- Job: hold the inner rings of two spherical plain bearings apart on a rover leg's pivot pin, so that the pin's end screw can clamp the whole stack.
- Pin: 20 mm diameter, straight through.
- Bearings: one in each side of an 86 mm wide link. Measured from the link's middle, the inner rings' facing ends lie at 29 mm to either side. Each end face is a flat ring from the 20 mm bore out to 24.2 mm.
- The link's bore between the bearings is 30 mm; the link turns about the sleeve and must not touch it.
- Clamping force: 15 kN along the axis.
- Fine ash and water can get in; nobody greases this spot.
- 12 a year.

Length is the size that matters: 58 mm, faced square at both ends, because any error goes straight into the clamped stack.

The bore is 20.1 mm, which slides over the pin without needing a fit. Outside I choose 25 mm. That covers the rings' end faces out to their edge and leaves 2.5 mm all round to the link's bore.

A 0.4 mm chamfer at each end of the bore helps the pin in. The contact ring then runs from 20.9 to 24.2 mm, 117 mm², so 15 kN presses with 128 MPa. Stainless 303 takes that. It also needs no plating that could flake or change the length.

Round bar of 25 mm is the natural stock, as 303 is seldom sold as tube: drill and bore it, face it to length, and it is done.

The part in FreeCAD (millimetres):

```python
"""Bearing sleeve, along z; z = 0 is one end face, 29 mm from the link's middle."""

import FreeCAD as App
import Part
from FreeCAD import Vector

LINK_W = 86
PIN_D = 20
PIN_BEARING = (20, 35, 12)
BALL_OUT = 2
SLEEVE_D = 25

SLEEVE_L = LINK_W - 2 * (PIN_BEARING[2] + BALL_OUT)
length = SLEEVE_L
bore_r = PIN_D / 2 + 0.05

tube = Part.makeCylinder(SLEEVE_D / 2, length).cut(Part.makeCylinder(bore_r, length + 2, Vector(0, 0, -1)))
bore_edges = [e for e in tube.Edges if isinstance(e.Curve, Part.Circle) and abs(e.Curve.Radius - bore_r) < 1e-4]
tube = tube.makeChamfer(0.4, bore_edges)

result = tube
Part.show(result)
```
